- Catches the water that overflows one side of a rinse vessel and leads it down into a gutter.
- The vessel's wall is flat PVDF. Its overflow slots span up to 225 mm and lie 1 to 20 mm below a cover plate, which closes the top.
- The gutter's rim is 55 mm below that cover; its inner face stands 33.5 mm out from the vessel's wall.
- Water: up to 26 l/min in all, possibly all over one side, with alcohol vapour.
- The water is ultrapure and must touch no metal.
- Needed: 48 a year.

With a flat wall on one side and a cover on top, all that's missing is a channel with three sides. I saw a blank from PVDF bar, which suits pure water and welds to the vessel, and mill the channel out of it, open at top and bottom.

It is 238 mm wide outside with 6 mm walls, so 226 mm inside, just spanning the 225 mm of slots. It stands 32 mm out, 1.5 mm clear of the gutter's inner face. At 60 mm high it dips 5 mm below the gutter's rim, so water can't run outside. The passage of 226 × 26 mm takes 26 l/min at a mean of 0.07 m/s, and one side can carry the whole flow.

The model, in build123d:

```python
"""Weir chute. Welded over a weir, it leads the overflow down to the gutter.
Drawn with y up: the vessel's wall lies on z = 0, the cover on y = 30."""

from build123d import *

CHUTE_W = 238
CHUTE_OUT = 32
CHUTE_H = 60
CHUTE_WALL = 6
CUT = Mode.SUBTRACT


def ends(size):
    """A span as its two ends; a plain number is a length about zero."""
    return sorted(size) if isinstance(size, tuple) else (-size / 2, size / 2)


def block(x, y, z, r=0, mode=Mode.ADD):
    """A rectangle with corners of radius r, extruded along z."""
    (x0, x1), (y0, y1), (z0, z1) = ends(x), ends(y), ends(z)
    with BuildSketch(Plane.XY.offset(z0)) as outline:
        with Locations(((x0 + x1) / 2, (y0 + y1) / 2)):
            RectangleRounded(x1 - x0, y1 - y0, r) if r else Rectangle(x1 - x0, y1 - y0)
    extrude(outline.sketch, z1 - z0, mode=mode)


with BuildPart() as part:
    block(CHUTE_W, CHUTE_H, (-CHUTE_OUT, 0))
    block(CHUTE_W - 2 * CHUTE_WALL, CHUTE_H, (CHUTE_WALL - CHUTE_OUT, 0), mode=CUT)

result = part.part
```
